A metronome's pendulum rod carries a fixed weight below its pivot and a sliding one above, and is bent back 12.5° to park in the case. Heights are from the pivot, a 4 mm seat with a flat 1.5 mm off-axis and an M4 nut. The 35 g lower weight has two M2 screws 8 mm apart at −38.5 mm and needs ±0.7 mm of adjustment. The slider is 15 mm tall with a groove 4.2 mm wide and 0.9 mm deep; a leaf spring at its top edge must hold it at 39 heights from 28.1 to 131.3 mm, 1 mm apart at the closest. These follow a supplied tempo table. A window 16.9 mm wide, 7.5 to 9.5 mm up, must stop the swing at 28°. Parked, the tip passes a 4.4 mm gate and rests in a nest 2.6 mm wide, 135 to 140 mm up. Indoors, parked for months; 2,000 a year.

Months in a bent state call for spring steel. The rod is cut from 0.8 mm strip, which runs in the slider's groove with 0.1 mm to spare, then notched, polished and blackened. It is straight when free and is shown in its parked bend.

A 0.6 mm slit arches over the hub and runs 24 mm down each side of it. The upper rod hangs on 1.4 mm legs, so it flexes from just above the lower weight. I estimate 0.5 N at the tip and 0.5 x 163/0.30 = 270 MPa in the legs.

Just above the hub the rod is 6 mm wide, which meets the window's ends at 28°. That width ends at 13 mm and stops the slider; above, the rod is 4 mm wide. A 4.8 mm step at 132 mm is the upper stop, and a 2 mm tip reaches 139 mm for the nest.

The notches are 0.12 mm deep and 0.42 mm wide, so they stay separate at 1 mm spacing. Slots 1.4 mm longer than wide let the lower weight shift.

The model, in CadQuery:

```python
"""Rod."""

import cadquery as cq
from math import pi, radians, sqrt, tan

LEAN = 12.5
M2_CLEAR = 2.2
SEAT_D = 4
SEAT_FLAT = 1.5
ROD_T, ROD_W, ROD_WIDE, ROD_TIP, ROD_TAIL, LOW_STOP, HIGH_STOP = 0.8, 4, 6, 139, 45, 13, 132
STOP_W, STOP_L, TIP_W = 4.8, 1.5, 2
HUB_R, SLIT, SLIT_L, LEG_W = 4.5, 0.6, 24, 1.4  # the rod bows from just above the lower weight (the bob)
FLEX_AT, FLEX_R = 11.3, 10  # the parked rod's bow is drawn as one bend
NOTCH_DEEP, NOTCH_ANGLE = 0.12, 120
BOB_AT = 38.5
BOB_SCREWS = (-4, 4)
BOB_ADJUST = 1.4
MOMENT, INERTIA = 1202, 78250  # g mm below the pivot and g mm2 about it, without the slider
SLIDER_G, SLIDER_DROP, SLIDER_INERTIA, AMPLITUDE = 8.85, 6.8, 300, 19  # its mass, its centre below its top edge, g mm2; degrees of swing
DRAG = 4.3  # the escapement slows the beat by the share (DRAG / tempo) squared
TEMPOS = [*range(40, 60, 2), *range(60, 72, 3), *range(72, 120, 4), *range(120, 144, 6), *range(144, 209, 8)]


def mark(tempo):
    """Where the slider's top edge stands for a tempo: rate^2 = g (S - m r) / (I + m r^2)."""
    length = 9810 / (pi * tempo / 60 * (1 + radians(AMPLITUDE) ** 2 / 16 + (DRAG / tempo) ** 2)) ** 2
    rest = (length * MOMENT - INERTIA - SLIDER_INERTIA) / SLIDER_G
    return round(sqrt(length**2 / 4 + rest) - length / 2 + SLIDER_DROP, 2)


def keyhole(plane, depth):
    """The hole that keys the rod to the flat of its 4 mm seat."""
    radius, flat = SEAT_D / 2 + 0.05, SEAT_FLAT + 0.05
    half = sqrt(radius**2 - flat**2)
    return plane.moveTo(-half, -flat).threePointArc((0, radius), (half, -flat)).close().extrude(depth)


reach = FLEX_R * tan(radians(LEAN / 2))
outer = HUB_R + SLIT + LEG_W
side = cq.Workplane("YZ", origin=(-ROD_T / 2, 0, 0))

# the tail, with its hub on a tongue inside the slit
slit = (
    side.moveTo(HUB_R, -SLIT_L)
    .lineTo(HUB_R, 0)
    .threePointArc((0, HUB_R), (-HUB_R, 0))
    .lineTo(-HUB_R, -SLIT_L)
    .lineTo(-HUB_R - SLIT, -SLIT_L)
    .lineTo(-HUB_R - SLIT, 0)
    .threePointArc((0, HUB_R + SLIT), (HUB_R + SLIT, 0))
    .lineTo(HUB_R + SLIT, -SLIT_L)
    .close()
    .extrude(ROD_T)
)
screws = (
    side.pushPoints([(y, -BOB_AT) for y in BOB_SCREWS])
    .slot2D(BOB_ADJUST + M2_CLEAR, M2_CLEAR, 90)
    .extrude(ROD_T)
)
tail = (
    side.center(0, (outer - ROD_TAIL) / 2)
    .slot2D(outer + ROD_TAIL, 2 * outer, 90)
    .extrude(ROD_T)
    .union(cq.Workplane("XY").box(ROD_T, ROD_WIDE, FLEX_AT - reach, centered=(True, True, False)))
    .cut(slit)
    .cut(keyhole(side, ROD_T))
    .cut(screws)
)

bend = (
    cq.Workplane("XY", origin=(0, 0, FLEX_AT - reach))
    .rect(ROD_T, ROD_WIDE)
    .revolve(LEAN, (FLEX_R, 0), (FLEX_R, 1))
)

# the blade is drawn upright and then leaned
blade = cq.Workplane("XY")
for width, start, end in ((ROD_WIDE, FLEX_AT + reach, LOW_STOP), (ROD_W, LOW_STOP, HIGH_STOP), (STOP_W, HIGH_STOP, HIGH_STOP + STOP_L), (TIP_W, HIGH_STOP + STOP_L, ROD_TIP)):
    blade = blade.union(
        cq.Workplane("XY", origin=(0, 0, start)).box(ROD_T, width, end - start, centered=(True, True, False))
    )
blade = blade.edges("|X and >Z").fillet(0.8)

flank = NOTCH_DEEP * tan(radians(NOTCH_ANGLE / 2))
notches = cq.Workplane("XZ")
for tempo in TEMPOS:
    notches = (
        notches.moveTo(-ROD_T / 2, mark(tempo) - flank)
        .line(NOTCH_DEEP, flank)
        .line(-NOTCH_DEEP, flank)
        .close()
    )
blade = blade.cut(notches.extrude(ROD_W, both=True))
blade = blade.rotate((0, 0, FLEX_AT), (0, 1, FLEX_AT), LEAN)

result = tail.union(bend).union(blade)
```
